Design the pressure wall around the drives in an underwater arm's forearm, for 300 m of sea water. Its rear seam is the datum. The cap behind it and the wrist collar, whose seam is at 47 mm, each have a 33 mm sealing bore 3.8 mm deep and then an M32 x 1 thread to 9.8 mm; outside they measure 40 mm. Their faces stop at -0.1 and 47.1 mm, which leaves both seams 0.1 mm open for clamping. Screwed home, the part must press on the drives' flange at -9 mm and on the 31 mm outer ring of the wrist's thrust bearing at 56 mm, which pushes back with up to 1.85 kN. Inside, the drives are 28.3 mm across up to 26 mm, a magnet ring of 26.6 mm turns up to 27.3 mm and a 26 mm gear up to 42.5 mm. A ball bearing of 27 mm outside diameter must be held from 43 to 47 mm. Bending reaches 7 N m. O-ring cord is 1.5 mm. Yearly need: 200.

Every neighbour is round and none needs a set angle, so this is a purely turned part in aluminium 6061-T6, hard anodised. Both ends carry a flange, an O-ring groove, a relief and an M32 x 1 thread on a spigot 9 mm long. That length puts the end faces at -9 and 56 mm, where they clamp the drives' flange and the bearing before the 0.1 mm gaps in the seams can close, so neither needs screws of its own.

The bore has two sizes. It is 28.4 mm from the rear, which guides the drives with 0.1 mm of play. From 28 mm onward it is 27 mm, which seats the ball bearing and gives the front end more face behind the thrust bearing's ring. The step comes just after the magnet ring, and the gear keeps 0.5 mm all round.

Between the flanges the outside is 36 mm, a wall of at least 3.8 mm. The thinnest place is 1.1 mm, under the rear O-ring groove and the thread relief beside it.

The model, in CadQuery:

```python
"""Forearm tube."""

import cadquery as cq

COLLAR_D, WAIST_D = 40, 36
SEAM = 0.4  # chamfer on both sides of every seam
BLEND = 1.5  # radius at both ends of a 45 degree step
STEP = (COLLAR_D - WAIST_D) / 2
PLAY = 0.05  # comes off every spigot
FORE_TUBE_AT = 61.5
WRIST_COLLAR_AT = 108.5
FORE_TUBE_L = WRIST_COLLAR_AT - FORE_TUBE_AT
GROOVE_W = 2
GROOVE_DEEP = 1.2
TUBE_THREAD, TUBE_SEAL_D, TUBE_SPIGOT_L = 32, 33, 9  # M32 x 1, on the forearm
TUBE_LAND, RELIEF_W = 0.6, 1.5
TUBE_BORE, TUBE_FLANGE = 28.4, 2.5
BALL_BEARING = (20, 27, 4)
TUBE_STEP_AT = 89.5


def tube_end(z, way, bore):
    """Corners (diameter, z) from a tube's waist over its flange, seal and thread to its bore."""
    land, relief = TUBE_SEAL_D - PLAY, TUBE_SEAL_D - 2 * GROOVE_DEEP
    lands = 2 * TUBE_LAND + GROOVE_W
    corners = [
        (WAIST_D, -TUBE_FLANGE - STEP),
        (COLLAR_D, -TUBE_FLANGE),
        (COLLAR_D, -SEAM),
        (COLLAR_D - 2 * SEAM, 0),
        (land, 0),
        (land, TUBE_LAND),
        (relief, TUBE_LAND),
        (relief, TUBE_LAND + GROOVE_W),
        (land, TUBE_LAND + GROOVE_W),
        (land, lands),
        (relief, lands),
        (relief, lands + RELIEF_W),
        (TUBE_THREAD, lands + RELIEF_W),
        (TUBE_THREAD, TUBE_SPIGOT_L - 0.6),
        (TUBE_THREAD - 2 * 0.6, TUBE_SPIGOT_L),
        (bore + 2 * 0.3, TUBE_SPIGOT_L),
        (bore, TUBE_SPIGOT_L - 0.3),
    ]
    return [(d, z + way * along) for d, along in corners]


step = TUBE_STEP_AT - FORE_TUBE_AT
corners = [
    *tube_end(0, -1, TUBE_BORE)[::-1],
    *tube_end(FORE_TUBE_L, 1, BALL_BEARING[1]),
    (BALL_BEARING[1], step),
    (TUBE_BORE, step),
]
tube = (
    cq.Workplane("XZ")
    .polyline([(d / 2, z) for d, z in corners])
    .close()
    .revolve(360, (0, 0), (0, 1))
)

# both ends of the 45 degree steps between waist and flanges
tube = (
    tube.edges("%CIRCLE")
    .filter(lambda e: e.radius() > WAIST_D / 2 - 0.01 and 2 * SEAM < e.Center().z < FORE_TUBE_L - 2 * SEAM)
    .fillet(BLEND)
)

result = tube
```
